A carriage that holds an 800 kg pane slides 50 mm each way on two round rods across a welded box. This part closes either end of the box and supports the rods.

Distances run forward from the rear face of the box's back wall, and up or down from mid-height. The back wall is 12.7 mm thick and 219 mm high. Top and bottom plates reach forward to 112 mm, with outer faces at 116 mm. The rods, 34.9 mm in diameter, lie 72 mm forward, 79 mm up and down. A cylinder bolts to one end on the axis 42 mm forward, with M10 screws 48 mm up and down and a 20 mm rod. The carriage sweeps past 122 mm forward.

Each rod carries 20 kN, and the cylinder pushes with 20 kN. The slide needs oiling from outside. Yearly need: 100.

Only one end carries the cylinder, but one plate with all the holes serves both, so there is a single piece to cut. It is 12.7 mm S355, 118 x 240 mm. It overlaps the back wall, top and bottom by 4 mm, a ledge for fillet welds, and stops 8 mm short of the carriage's path.

With the carriage at its end of travel, the nearer plate takes about 72% of a rod's 20 kN. On a 34.9 x 12.7 mm seat that is 32 MPa.

The two 35 mm rod seats must line up from end to end. They are therefore drilled through both plates in one stroke, in a bushed jig, after the box is welded. A 24 mm hole clears the cylinder's rod, and two M10 threads take its flange. An M8 hole, 98 mm forward at mid-height, admits oil to the slide and is closed by a screw.

CAD program (CadQuery, mm):

```python
"""Box end. The origin lies at mid-height, 108 mm behind the rear face of the back wall, and midway through the plate; x runs rearward and z up."""

import cadquery as cq

T13 = 12.7
BOX_X = (-222, -108)
BOX_Z = 118
GUIDE_X = -180
GUIDE_Z = 79
GUIDE_D = 35
SHIFT_RAM_X, SHIFT_RAM_SCREWS, SHIFT_ROD, BOX_PLUG_X = -150, 96, 20, -206
SIDES = (-1, 1)


def middle(ends):
    return (ends[0] + ends[1]) / 2


def span(ends):
    return abs(ends[1] - ends[0])


plate = (
    cq.Workplane("XZ")
    .center(middle(BOX_X) + 2, 0)
    .rect(span(BOX_X) + 4, 2 * BOX_Z + 4)
    .extrude(T13 / 2, both=True)
    .edges("|Y")
    .fillet(8)
)
plate = (
    plate.faces("<Y")
    .workplane(origin=(0, 0, 0))
    .pushPoints([(GUIDE_X, i * GUIDE_Z) for i in SIDES])
    .hole(GUIDE_D)
    .pushPoints([(SHIFT_RAM_X, 0)])
    .hole(SHIFT_ROD + 4)
    .pushPoints([(SHIFT_RAM_X, i * SHIFT_RAM_SCREWS / 2) for i in SIDES])
    .hole(10)
    .pushPoints([(BOX_PLUG_X, 0)])
    .hole(8)  # for oiling the slide; a screw plugs it
)

result = plate
```
